We need a rod that keeps a robot's screeding head upright as its arm rises and falls. It works between two pins 611 apart, one on the body and one on the head.

At each pin sits a bought rod end with a male M10 thread, which runs from 18 to 48 from the pin's centre. A 5 mm thin nut locks it. The fitter must be able to change the pin distance by a few millimetres to level the head. Rod ends take up all misalignment, so the rod sees only push and pull: 1.2 kN either way, when the blade catches. It hangs far behind the wheels, so grams count. It's hosed down daily. Make 200 a year.

With only axial load, buckling decides the diameter. A solid 6061-T6 bar of 17.46 mm over 611 between pins buckles at π² × 69,000 × 4,564 / 611² = 8.3 kN, nearly seven times the load. Aluminium keeps the overhanging mass down, and solid bar needs no welded ends.

The rod is 551 long, so each end face lies 30 from its pin. That leaves 18 mm of thread engaged and room for the thin nut. The M10 holes are threaded 22 deep, so either rod end can go in 4 mm further or come out a little for levelling. On a bar round all along, a spanner couldn't hold it while the thin nuts are tightened. So it has two flats for a 15 mm spanner, 12 long, starting 30 from one end face, just past the drilled hole. They are cut 14.8 across, which leaves 0.1 a side for the paint.

Each end tapers to 15 over the last 18 mm. The weakest section, round the thread, still has 98 mm², or 12 MPa. The work is facing, tapering, drilling and tapping, all on a lathe, and then milling the flats. Paint covers the bar.

The model, in FreeCAD:

```python
"""Tie rod."""

import FreeCAD as App
import Part
from FreeCAD import Vector

PITCH = {3: 0.5, 4: 0.7, 5: 0.8, 6: 1, 8: 1.25, 10: 1.5, 12: 1.75, 16: 2}
SIDES = (-1, 1)
TIE_D = 17.462
TIE_L = 551
TIE_TAP = 22
TIE_TAPER = (15, 18)
TIE_FLATS = (14.8, 12, 30)  # across, length, distance from the end face: for a 15 mm spanner, over the paint
Z = Vector(0, 0, 1)


def turned(*profile):
    """Revolves corners (diameter, z) about the Z axis."""
    points = [Vector(d / 2, 0, z) for d, z in profile]
    section = Part.Face(Part.makePolygon(points + points[:1]))
    return section.revolve(Vector(0, 0, 0), Z, 360)


def tapped(d, depth, point, way):
    """A blind thread; its core hole runs three pitches deeper and ends in the drill's point."""
    core, end = round(d - PITCH[d] + 0.01, 1), depth + 3 * PITCH[d]
    hole = turned((0, 0), (d, 0), (d, depth), (core, depth), (core, end), (0, end + 0.3 * core))
    hole.Placement = App.Placement(point, App.Rotation(Z, way))
    return hole


(tip, run), end = TIE_TAPER, TIE_L / 2
flats, length, start = TIE_FLATS
part = turned((0, -end), (tip, -end), (TIE_D, run - end), (TIE_D, end - run), (tip, end), (0, end))
for s in SIDES:
    part = part.cut(tapped(10, TIE_TAP, Vector(0, 0, s * end), Vector(0, 0, -s)))
    x = flats / 2 if s > 0 else -flats / 2 - TIE_D
    corner = Vector(x, -TIE_D, end - start - length)
    part = part.cut(Part.makeBox(TIE_D, 2 * TIE_D, length, corner))  # a flat to hold the bar by

result = part.removeSplitter()
Part.show(result)
```
